- Job: one of four legs that hold a 6.8 kg quadcopter off rough grass.
- Datum: an M3 bolt that comes down through the body's 1.5 mm floor plate and ends 5 mm below it. The leg must keep its lock nut (5.5 mm across flats, 4 mm high) from turning; the nut bears on the plate.
- Two M4 x 10 screws come down through the plate, 21.5 mm to each side of the bolt, along the aircraft.
- The plate reaches 28 mm from the bolt in both those directions.
- Room: toward the body's middle, a screw head starts 15 mm from the bolt.
- Screw heads hang 2 mm under the plate and need 90 mm of ground clearance.
- Worst landing: 100 N upward on the foot.
- Wet grass, stones and knocks; 1,200 a year.

A leg gets knocked and wetted, so I want a tough plastic that doesn't corrode. PA6 plate can be milled without a mould, and a flat truss 19 mm thick suits it.

The leg is 105 mm high, which leaves about 103 mm under the screw heads. Its foot lies 35 mm outward of the bolt and lengthens the stance. Two 5 mm struts carry the load, tied by a bar and a brace. At 100 N on the foot the steeper strut takes about 130 N over 95 mm², or 1.4 MPa before bending. The windows' corners have a 2.6 mm radius, so a 5 mm cutter can finish them.

The flange is 98 mm long and 9 mm thick. It has no screw holes near its ends: 42 mm from the bolt, they would lie 14 mm past the plate's edge and hold nothing. Two 5.6 mm holes take brass M4 x 8 inserts, melted in, since threads cut in nylon would wear. A 5 mm hole would be about 0.6 mm too small for the usual insert; if the insert's maker gives another size, drill to that. A slot 5.6 mm wide and 4.2 mm deep holds the nut's flats, and a hole below it clears the bolt's end.

The model, in build123d:

```python
"""Leg."""

from build123d import *

M3_CLEAR = 3.2
LEG_H = 105
LEG_T, FLANGE_L, FLANGE_T, FLANGE_CHAMFER, FLANGE_R = 19, 98, 9, 1, 3
LEG_TOP, FOOT_L, FOOT_OUT, LEG_WALL, LEG_BEAM, LEG_SOLE = 73, 27, 35, 5, 10, 6
LEG_BAR, LEG_BRACE = ((-13, -47), (41, -62), 4.5), ((-8, -47), (34, -8), 3.5)
LEG_R = 2.6  # the cutter's round in the windows' corners
LEG_SCREWS = 21.5
INSERT_D = 5.6  # the hole for the usual M4 x 8 brass insert, melted in
INSERT_HOLE = 10
NUT_SLOT, NUT_SLOT_H, BOLT_ROOM = (9, 5.6), 4.2, 6.5  # keeps the M3 bolt's nut from turning; the nut bears on the plate
HANGING = (Align.CENTER, Align.CENTER, Align.MAX)


def rounded(points, radii):
    """A face through the points, each corner with its radius."""
    radii = radii if isinstance(radii, list) else [radii] * len(points)
    with BuildSketch(mode=Mode.PRIVATE) as shape:
        Polygon(*points, align=None)
        for point, radius in zip(points, radii):
            if radius:
                fillet(shape.vertices().sort_by_distance((*point, 0))[0], radius)
    face = shape.sketch.face()
    return face if face.normal_at().Z > 0 else -face


def turned(profile):
    """The solid that a (radius, height) profile sweeps about z."""
    with BuildPart(mode=Mode.PRIVATE) as solid:
        with BuildSketch(Plane.XZ):
            Polygon(*profile, align=None)
        revolve(axis=Axis.Z)
    return solid.part


def drilled_hole(d, depth):
    """A blind hole that sinks from z = 0 and ends in the drill's point."""
    return turned([(0, 0), (d / 2, 0), (d / 2, -depth), (0, -depth - 0.3 * d)])


def leg_side():
    """The truss as (outward, up) from the M3 bolt's axis at the flange's top."""
    side = [(-LEG_TOP / 2, -FLANGE_T), (FOOT_OUT - FOOT_L / 2, -LEG_H), (FOOT_OUT + FOOT_L / 2, -LEG_H), (LEG_TOP / 2, -FLANGE_T)]
    flange = [(FLANGE_L / 2, -FLANGE_T), (FLANGE_L / 2, 0), (-FLANGE_L / 2, 0), (-FLANGE_L / 2, -FLANGE_T)]
    with BuildSketch(mode=Mode.PRIVATE) as windows:
        Polygon(Vector(side[0]) * 2 - Vector(side[1]), *side[1:3], Vector(side[3]) * 2 - Vector(side[2]), align=None)
        offset(amount=-LEG_WALL, kind=Kind.INTERSECTION)
        with Locations((0, -LEG_BEAM)):
            Rectangle(2 * FLANGE_L, LEG_H - LEG_BEAM - LEG_SOLE, align=(Align.CENTER, Align.MAX), mode=Mode.INTERSECT)
        for a, b, width in (LEG_BAR, LEG_BRACE):
            SlotCenterPoint(((a[0] + b[0]) / 2, (a[1] + b[1]) / 2), b, width, mode=Mode.SUBTRACT)
        offset(amount=-LEG_R)
        offset(amount=LEG_R)
    with BuildSketch(mode=Mode.PRIVATE) as truss:
        add(rounded(side + flange, [LEG_R, 3, 3, LEG_R, 1, 0, 0, 1]))
        add(windows.sketch, mode=Mode.SUBTRACT)
    return truss.sketch


with BuildPart(mode=Mode.PRIVATE) as envelope:
    with BuildSketch():
        RectangleRounded(FLANGE_L, LEG_T, FLANGE_R)
    extrude(amount=-FLANGE_T)
    chamfer(envelope.faces().sort_by(Axis.Z)[-1].edges(), FLANGE_CHAMFER)
    with Locations((0, 0, -FLANGE_T)):
        Box(2 * FLANGE_L, LEG_T, LEG_H, align=HANGING)
with BuildPart() as leg:
    with BuildSketch(Plane.XZ):
        add(leg_side())
    extrude(amount=LEG_T / 2, both=True)
    add(envelope.part, mode=Mode.INTERSECT)

    with GridLocations(2 * LEG_SCREWS, 0, 2, 1):
        add(drilled_hole(INSERT_D, INSERT_HOLE), mode=Mode.SUBTRACT)
    with BuildSketch():
        SlotOverall(*NUT_SLOT)
    extrude(amount=-NUT_SLOT_H, mode=Mode.SUBTRACT)
    add(drilled_hole(M3_CLEAR, BOLT_ROOM), mode=Mode.SUBTRACT)

result = leg.part
```
